A chest stand for X-ray images is a hollow column, 310 mm wide and 160 deep, that must be anchored to a concrete floor with M12 anchors. Its detector hangs out in front, and patients lean on it, so the column can tip forward or back with about 0.5 kN m. From the middle of the column's front face, the column has M8 threads 11 and 149 mm back, 144 to each side. A separate front panel needs locating 5 mm back, 90 to each side. Cables come up through the floor 17 mm back and 34 to one side. Patients stand right in front, so almost nothing may stick out there; behind, 60 mm is free, and a service opening low in the column's back gives access inside.

When the column tips forward, it turns over the plate's front edge, so the rear anchors should sit as far back as possible. I put them 182 mm back, just behind the column, and let the plate reach 204. With 186 mm to the front edge, each rear anchor holds 500 / 0.186 / 2 = 1.3 kN. When it tips back, each front anchor holds 500 / 0.164 / 2 = 1.5 kN.

The plate bends between each anchor and the nearest column screw, about 55 mm apart. Spread over twice that width, 12 mm steel sees 3 x 1,500 / 12² = 31 MPa. The front anchors stand inside the column, 40 mm back, where the service opening reaches them. In front only 4 mm shows, so there's nothing to trip over.

The column is screwed on from below with countersunk M8 before it's stood up, and the heads stay flush with the floor side. Two 5 mm holes take pressed pins that locate the front panel. A 22 mm hole passes the cables. S235 plate, laser-cut, with holes and countersinks finished in a jig.

The part in build123d (millimetres):

```python
"""Stand foot."""

from build123d import *

UP = (0, 0, 1)
DOWN = (0, 0, -1)
RIGHT = (1, 0, 0)
BACK = (0, 1, 0)
BOTH = (1, -1)
HANG = (Align.CENTER, Align.CENTER, Align.MAX)
CLEAR = {3: 3.4, 4: 4.5, 5: 5.5, 6: 6.6, 8: 9, 10: 11}
SINK = {4: 9, 5: 11.2, 6: 13.5, 8: 18, 10: 22.5}  # countersinks for ISO 10642
STAND_W = 310
STAND_D = 160
FOOT_T = 12
STAND_BOLTS = [(x, side * 144) for x in (-11, -149) for side in BOTH]
FASCIA_T = 10
FASCIA_BOLT = 90
FASCIA_PIN = (5, 24)
STAND_CABLE = (-17, -34)


def at(origin, z=UP, x=None):
    """A place: its origin, and the ways in which its z and x point."""
    return Plane(origin, x or (BACK if abs(z[0]) > 0.9 else RIGHT), z).location


def holes(places, d, depth, sink=0):
    """Holes that run against each place's z, cut from the piece that is being built."""
    with Locations(*places):
        Cylinder(d / 2, depth, align=HANG, mode=Mode.SUBTRACT)
        if sink:
            Cone(d / 2, sink / 2, (sink - d) / 2, align=HANG, mode=Mode.SUBTRACT)


def pierce(points, d):
    """Round holes in the sketch that is being drawn."""
    with Locations(*points):
        Circle(d / 2, mode=Mode.SUBTRACT)


FASCIA_BOLTS = [(-FASCIA_T / 2, side * FASCIA_BOLT) for side in BOTH]

with BuildPart() as part:
    with BuildSketch():
        with Locations((-STAND_D / 2 - 20, 0)):
            RectangleRounded(STAND_D + 48, STAND_W + 6, 8)
        pierce([(x, side * 100) for x in (-STAND_D - 22, -40) for side in BOTH], 14)  # floor anchors
        pierce([STAND_CABLE], 22)
    extrude(amount=FOOT_T)
    holes([at((*p, 0), DOWN) for p in STAND_BOLTS], CLEAR[8], FOOT_T, SINK[8])
    holes([at((*p, 0), DOWN) for p in FASCIA_BOLTS], FASCIA_PIN[0], FOOT_T)

result = part.part
```
